Each corner of a 52 g folding quadcopter needs an arm that carries one motor and swings about an upright post. Take x from its axis and z from the ground. The 3.4 mm post ends at z 18.8 under a fixed ear, 10.4 mm wide and rounded about the axis, with two opposite grooves, 2.65 to 4.05 mm from the axis, 1.2 deep and centred square to mid-travel. They are 145.5° long (rear 159.5°) for a fold of 110° (124°).

The 7 mm motor stands at x 21.5, its top at z 24.45, with the propeller from z 25.9 up. A cup closes all below z 15, with a 4.2 x 1.35 mm tongue along the arm and an 8 mm disc as high at the post. Two 0.6 mm leads must pass at any fold, hidden in flight. They leave for the body 30° to one side of straight behind the open arm, and 80° (rear 94°) to the other side once it is folded. Loads at the motor are 10 N sideways and 5 N up. A propeller guard hooks on outboard. One shape must serve all corners, 1.2 million a year.

At 1.2 million a year this is a moulding, in ABS, drawn along the pod. It is symmetrical about its length, so it folds either way and fits every corner.

Two dogs on top of the root, 35° long, end the fold in the ear's grooves. The sideways load gives 10 x 21.5 = 215 N mm, or 32 N on each 1.1 x 1.1 mm dog face. That is about 27 MPa, under ABS's yield of about 40.

The beam is 6.4 mm wide with a roof-shaped back. Under it run a rebate for the cup's tongue and a 2.2 mm duct for the leads. At the root the duct opens into a chamber round the post, and a 200° slot at the back lets the leads out at any angle.

The motor pushes up against a 0.95 mm end wall. Four ribs, 0.2 mm tight on the diameter at that end, centre it. Four slots let air through, and an outboard eye takes the guard.

The model, in build123d:

```python
"""Arm."""

import functools
import math
from build123d import *

THIN = 0.95  # ribs and small mouldings
DRAFT = 1.0
FINE_DRAFT = 0.6  # ribs, bosses and pockets
GAP = 0.05  # between mouldings that close on each other
LEAD_IN = 0.3
GATE_STUB = 0.5  # room for what a trimmed gate leaves
ARM_LENGTH = 21.5
EDGE_ROUND = 0.4
EAR_UNDER_Z = 18.8
TRAY_Z = 13
POST_D, POST_PLAY = 3.4, 0.05
DOG_R0, DOG_R1, DOG_H, DOG_ANGLE = 2.8, 3.9, 1.1, 35  # two dogs on each root stop the fold in grooves of the upper ear
ROOT_R, ROOT_UNDER_Z, SLOT_SWEEP = 4, 17.3, 200  # the root, and the slot round its back by which the leads leave
ROOT_TOP_Z = EAR_UNDER_Z - GAP
CHAMBER_R = 3.1
FUNNEL_X = 7
BEAM_W, BEAM_Z, BEAM_EAVE_Z, RIDGE_W, RIDGE_EDGE_Z, RIDGE_Z = 6.4, 15, 16.6, 1.4, 19.8, 20.15
STEP_X0, STEP_X1 = 7.8, 8.9
COVER_W, COVER_T, DUCT_W, DUCT_TOP_Z = 4.3, 1.35, 2.2, 17.7  # lead channel
POD_R, BAND_R, BAND_TOP_Z, POD_TOP_Z, POD_HOLE_D = 4.55, 4.85, 18, 25.4, 3.6
VENT_W = 1.9
VENT_R = 3.2
VENT_CORNER = 0.45
TOP_VENT_Z = 20.9
LUG_W, LUG_R, LUG_BAR_Z = 4.6, 6.1, 16.4
MOTOR_D = 7
RIB_H, RIB_CRUSH = 0.3, 0.2  # four sharp ribs in each half of the pod; how tight they are on the can's diameter at its ends
MOTOR_TOP_Z = POD_TOP_Z - THIN


def sin(degrees):
    return math.sin(math.radians(degrees))


def cos(degrees):
    return math.cos(math.radians(degrees))


def tan(degrees):
    return math.tan(math.radians(degrees))


def chain(points):
    """Edges through points; a pair of points is an arc through the first to the second."""
    edges, here = [], points[0]
    for step in points[1:]:
        if isinstance(step[0], tuple):
            edges.append(Edge.make_three_point_arc(here, *step))
            here = step[1]
        else:
            edges.append(Edge.make_line(here, step))
            here = step
    return edges, here


def profile(points, plane=Plane.XY):
    """The closed face through points, on that plane."""
    return plane * Face(Wire(chain([*points, points[0]])[0]))


def rectangle(x0, x1, y0, y1):
    return profile([(x0, y0), (x1, y0), (x1, y1), (x0, y1)])


def disc(diameter, x=0, y=0):
    return Pos(x, y) * Face(Wire.make_circle(diameter / 2))


def drafted(face, z0, z1, angle=FINE_DRAFT):
    """A prism that has the size of face at z0 and narrows toward z1."""
    rise = face.normal_at() * abs(z1 - z0)
    prism = Solid.extrude_taper(face, rise, angle) if angle else Solid.extrude(face, rise)
    return Pos(0, 0, z0) * (prism if (prism.center().Z > 0) == (z1 > z0) else prism.mirror(Plane.XY))


def block(x0, x1, y0, y1, z0, z1, angle=0):
    return drafted(rectangle(x0, x1, y0, y1), z0, z1, angle)


def across(points, x0, x1):
    """A side view (y, z) drawn out along x."""
    return Solid.extrude(profile(points, Plane.YZ.offset(x0)), Vector(x1 - x0, 0, 0))


def turned(points, y=0, sweep=360, facing=0):
    """A section (radius, z) turned about the upright through (0, y), over sweep degrees about the bearing facing."""
    return Pos(0, y) * Rot(0, 0, facing - sweep / 2 if sweep < 360 else facing) * Solid.revolve(profile(points, Plane.XZ), sweep, Axis.Z)


def vents(z_open, z_end):
    """Four slots in the wall of a pod, open toward z_open."""
    slot = block(VENT_R, POD_R + 0.8, -VENT_W / 2 - 0.05, VENT_W / 2 + 0.05, z_open, z_end, DRAFT)
    if z_open > z_end:
        slot = slot.fillet(VENT_CORNER, slot.edges().filter_by(Axis.X).group_by(Axis.Z)[0])
    return [Pos(ARM_LENGTH, 0) * Rot(0, 0, 90 * k) * slot for k in range(4)]


def pivot_bore():
    return drafted(disc(POST_D + 2 * POST_PLAY), TRAY_Z, EAR_UNDER_Z)


def motor_bore(mouth_z, seat_z, end_z):
    """From the mouth inward: a lead-in, a drafted length that clears the can, and what lies beyond its seat; less the crush ribs."""
    way, r, grip = math.copysign(1, seat_z - mouth_z), MOTOR_D / 2 + 0.02, (MOTOR_D - RIB_CRUSH) / 2
    wide, rib_l = r + abs(seat_z - mouth_z) * tan(FINE_DRAFT), abs(seat_z - mouth_z) - 2 * LEAD_IN
    crest = profile([(grip, 0), (grip + RIB_H, -RIB_H), (grip + RIB_H, RIB_H)], Plane.XY.offset(seat_z))
    beyond = [(r - abs(end_z - seat_z) * tan(2 * DRAFT), end_z)] if end_z != seat_z else []
    with BuildPart() as bore:
        add(turned([(0, mouth_z), (wide + LEAD_IN / 2, mouth_z), (wide, mouth_z + way * LEAD_IN), (r, seat_z), *beyond, (0, end_z)], facing=20))
        with PolarLocations(0, 4, 45):
            add(Solid.extrude(crest, Vector(tan(FINE_DRAFT), 0, -way) * rib_l), mode=Mode.SUBTRACT)
    return Pos(ARM_LENGTH, 0) * bore.part


def arm_underside():
    """The rebate for the cover, the duct for the leads, the chamber in which they pass the post, and the slot by which they leave."""
    low, cover_z, flare = BEAM_Z - 1, BEAM_Z + COVER_T, 70
    x, y = CHAMBER_R * cos(flare), CHAMBER_R * sin(flare)
    funnel = profile([(x, y), ((-CHAMBER_R, 0), (x, -y)), (FUNNEL_X, -DUCT_W / 2), (STEP_X1, -DUCT_W / 2), (STEP_X1, DUCT_W / 2), (FUNNEL_X, DUCT_W / 2)])
    return [
        block(0, ARM_LENGTH, -COVER_W / 2, COVER_W / 2, low, cover_z),
        drafted(disc(2 * (ROOT_R + GAP)), low, cover_z, 0),
        block(STEP_X1, ARM_LENGTH, -DUCT_W / 2, DUCT_W / 2, low, DUCT_TOP_Z),
        drafted(funnel, low, ROOT_UNDER_Z, 0),
        turned([(CHAMBER_R - 0.5, low), (ROOT_R + GAP, low), (ROOT_R + GAP, ROOT_UNDER_Z), (CHAMBER_R - 0.5, ROOT_UNDER_Z)], sweep=SLOT_SWEEP, facing=180),
    ]


@functools.cache
def make_arm():
    at_pod = Pos(ARM_LENGTH, 0)
    with BuildPart() as pod:
        add(turned([(0, BEAM_Z), (BAND_R, BEAM_Z), (BAND_R - 0.05, BAND_TOP_Z - 0.25), (POD_R, BAND_TOP_Z), (POD_R - 0.1, POD_TOP_Z), (0, POD_TOP_Z)], facing=45))
        fillet(pod.edges().sort_by(Axis.Z)[-1], EDGE_ROUND)
        # The eye that takes a propeller guard
        with BuildSketch(Plane.XZ):
            with BuildLine():
                Polyline((POD_R - 1, BEAM_Z), (LUG_R, BEAM_Z), (LUG_R, LUG_BAR_Z))
                TangentArc((LUG_R, LUG_BAR_Z), (POD_R, BAND_TOP_Z - 0.1), tangent=(0, 1))
                Polyline((POD_R, BAND_TOP_Z - 0.1), (POD_R - 1, BAND_TOP_Z - 0.1), (POD_R - 1, BEAM_Z))
            make_face()
        extrude(amount=LUG_W / 2, both=True)
        eye = LUG_W / 2 - THIN
        add([block(POD_R, LUG_R - THIN + 0.05, -eye, eye, BEAM_Z - 1, POD_TOP_Z), block(POD_R, LUG_R + 1, -eye, eye, LUG_BAR_Z, POD_TOP_Z)], mode=Mode.SUBTRACT)
    with BuildPart() as arm:
        half = BEAM_W / 2
        add(across([(-half, BEAM_Z), (half, BEAM_Z), (half, BEAM_EAVE_Z), (RIDGE_W / 2, RIDGE_EDGE_Z), ((0, RIDGE_Z), (-RIDGE_W / 2, RIDGE_EDGE_Z)), (-half, BEAM_EAVE_Z)], 0, ARM_LENGTH))
        with BuildSketch(Plane.XZ):
            Polygon((-1, ROOT_TOP_Z), (STEP_X0, ROOT_TOP_Z), (STEP_X1, RIDGE_Z + 0.1), (-1, RIDGE_Z + 0.1), align=None)
        extrude(amount=BEAM_W, both=True, mode=Mode.SUBTRACT)
        add(drafted(disc(2 * ROOT_R), BEAM_Z + COVER_T, ROOT_TOP_Z, 0))
        add(at_pod * pod.part)
        add(arm_underside(), mode=Mode.SUBTRACT)
        add(block(-ROOT_R - 1, -ROOT_R + GATE_STUB, -ROOT_R, ROOT_R, BEAM_Z, RIDGE_Z), mode=Mode.SUBTRACT)  # a flat sinks the gate clear of the ear
        with PolarLocations(0, 2, 90):
            add(turned([(DOG_R0, ROOT_TOP_Z), (DOG_R1, ROOT_TOP_Z), (DOG_R1, ROOT_TOP_Z + DOG_H), (DOG_R0, ROOT_TOP_Z + DOG_H)], sweep=DOG_ANGLE))
        add(pivot_bore(), mode=Mode.SUBTRACT)
        add(motor_bore(BEAM_Z, MOTOR_TOP_Z, MOTOR_TOP_Z), mode=Mode.SUBTRACT)
        with Locations((ARM_LENGTH, 0, POD_TOP_Z)):
            Hole(POD_HOLE_D / 2)
        add(vents(POD_TOP_Z + 0.5, TOP_VENT_Z), mode=Mode.SUBTRACT)
    return arm.part


result = make_arm()
```
